- Job: hold the outer ring of a slewing bearing up in its turntable.
- Datum: the outer ring's underside, on the bearing axis.
- Outer ring: outside 66, inner edge 60.4. The inner ring, which stands still, is 55.6 across.
- Turntable: underside at +0.2, 79 mm across, with six M3 threads on a 73 mm circle, the first on +x.
- A fixed flange lies at −3, with a 54 mm shoulder in its middle.
- Three M5 screws, heads 8.5 mm, go up past this part at (32, 31), (−37, 11) and (−32, −31).
- It turns with the turntable under a tilting moment of up to 39 N m.
- Two needed each year.

The gap to the fixed flange is 3 mm, and I use 2.5 of it, which leaves 0.5 mm running clearance. A ring this thin has to bear the whole tilting moment near its inner edge, so I choose 7075-T6 over a softer plate. It is laser-cut, then drilled and countersunk, so that no screw head stands below its face.

The bore is 61 mm. It overlaps the outer ring by 2.5 mm all round and stays clear of the still inner ring. The bearing stands 0.2 mm proud of the turntable, so the clamp presses on the bearing first.

Six M3 screws share the load. The bearing pulls at its outer edge, with 4 × 39 / (6 × 0.066) = 394 N for the worst screw. Once tightened, the clamp also rests on the turntable's rim, 3 mm outside the screws and 6.5 mm outside the bearing's edge, so that screw carries 394 × 6.5 / 3 = 854 N. A countersunk M3 of class 8.8 may carry 2.3 kN. The outside is 82 mm, with three round notches of 9.5 mm where the M5 heads pass.

The part in OpenSCAD (millimetres):

```openscad
// Clamp ring. z = 0 is its underside, 2.5 mm below the outer ring's underside; z points up.

$fn = 96;

SCREW_D = 3;
CLEAR = 3.4;  // ISO 273
SUNK_HEAD = 2.24;  // ISO 10642, times the thread
CLAMP_D = 82;
CLAMP_BORE = 61;
CLAMP_T = 2.5;
CLAMP_PCD = 73;
CLAMP_SCREWS = 6;
PILLARS = [[36, -36], [32, 31], [-37, 11], [-32, -31]];
HEAD_ROOM = 9.5;
eps = 0.01;

// Countersunk screw hole, with its head at z = 0 and its shank upwards.
module sunk_hole() {
    translate([0, 0, -eps])
        cylinder(h = CLAMP_T + 2 * eps, d = CLEAR);
    translate([0, 0, -eps])
        cylinder(
            h = (SUNK_HEAD - 1) * SCREW_D / 2 + eps,
            r1 = SUNK_HEAD * SCREW_D / 2 + eps,
            r2 = SCREW_D / 2
        );
}

module clamp_ring_outline() {
    difference() {
        circle(d = CLAMP_D, $fn = 240);
        circle(d = CLAMP_BORE, $fn = 240);
        for (i = [1 : len(PILLARS) - 1])
            translate(PILLARS[i])
                circle(d = HEAD_ROOM);
    }
}

difference() {
    linear_extrude(height = CLAMP_T)
        clamp_ring_outline();
    for (k = [0 : CLAMP_SCREWS - 1])
        rotate([0, 0, 360 * k / CLAMP_SCREWS])
            translate([CLAMP_PCD / 2, 0, 0])
                sunk_hole();
}
```
